- Upper half of a split clamp that joins a drone's landing frame to the underside of its hub. Four per aircraft, 200 a year.
- Datum: axis of the frame tube, level, 12 mm outside diameter.
- Above: a flat 3 mm hub plate, underside 8 mm over the axis, with two 4.5 mm holes 22 mm apart across the tube.
- Below: the clamp's other half, 12 mm long, with two M4 screws 22 mm apart that reach 6 mm above the axis. They stand 12 mm along the tube from the plate's holes.
- The frame must come off from below without opening the hub.
- Each clamp carries 90 N of pull in flight and 240 N of push in a 3 g landing. Outdoors, wet.

Taking the frame off from below means that the saddle must stay on the hub when the lower half is removed. So it has two pairs of M4 threads, 12 mm apart along the tube: one for screws from inside the hub, one for the lower half's screws. That makes it 24 mm long, twice its partner.

The height is given: 8 mm from axis to plate leaves 2 mm of metal over the tube's crown. The saddle is seated flat on the plate there, so the landing push goes straight through. The split face stops 0.25 mm above the axis, so the screws grip the tube before the halves meet.

At 32 mm wide there are 3 mm between each thread and the tube, and 3 mm outside it. The threads run right through, 7.75 mm long.

I mill it from 6061 bar, tap it in a jig and anodise it against the wet.

The part in OpenSCAD (millimetres):

```openscad
// Hoop saddle. One pair of its holes holds it to the hub, and the other takes the cap's screws, so the cage comes off from outside.

$fn = 96;

HOOP_D = 12;
HOOP_Z = 640;
CLAMP_T = 12;
CLAMP_W = 32;
CLAMP_GAP = 0.5;
CLAMP_PITCH = 22;
ARM_Z = 672;
HUB_GAP = 42;
PLATE_T = 3;

FLOOR_Z = ARM_Z - HUB_GAP / 2;
BELLY_Z = FLOOR_Z - PLATE_T;
SADDLE_H = BELLY_Z - HOOP_Z;
SADDLE_L = 2 * CLAMP_T;

CORNER_R = 1;
HOLE_D = 4;
EPS = 0.01;

function grid(pitch, centre = [0, 0]) =
    [for (s = [[1, 1], [-1, 1], [-1, -1], [1, -1]])
        [centre[0] + s[0] * pitch[0] / 2, centre[1] + s[1] * pitch[1] / 2]];

module clamp_profile(height) {
    hull() {
        translate([-CLAMP_W / 2, CLAMP_GAP / 2])
            square([CLAMP_W, height - CORNER_R - CLAMP_GAP / 2]);
        for (side = [-1, 1])
            translate([side * (CLAMP_W / 2 - CORNER_R), height - CORNER_R])
                circle(r = CORNER_R);
    }
}

// Half of a hoop clamp. The tube runs along z, and y points away from the split.
module clamp_half(height, length) {
    linear_extrude(height = length)
        difference() {
            clamp_profile(height);
            circle(d = HOOP_D);
        }
}

SADDLE_HOLES = grid([CLAMP_PITCH, CLAMP_T], [0, SADDLE_L / 2]);

module saddle() {
    difference() {
        clamp_half(SADDLE_H, SADDLE_L);
        for (p = SADDLE_HOLES)
            translate([p[0], 0, p[1]])
                rotate([-90, 0, 0])
                    cylinder(d = HOLE_D, h = SADDLE_H + EPS);
    }
}

saddle();
```
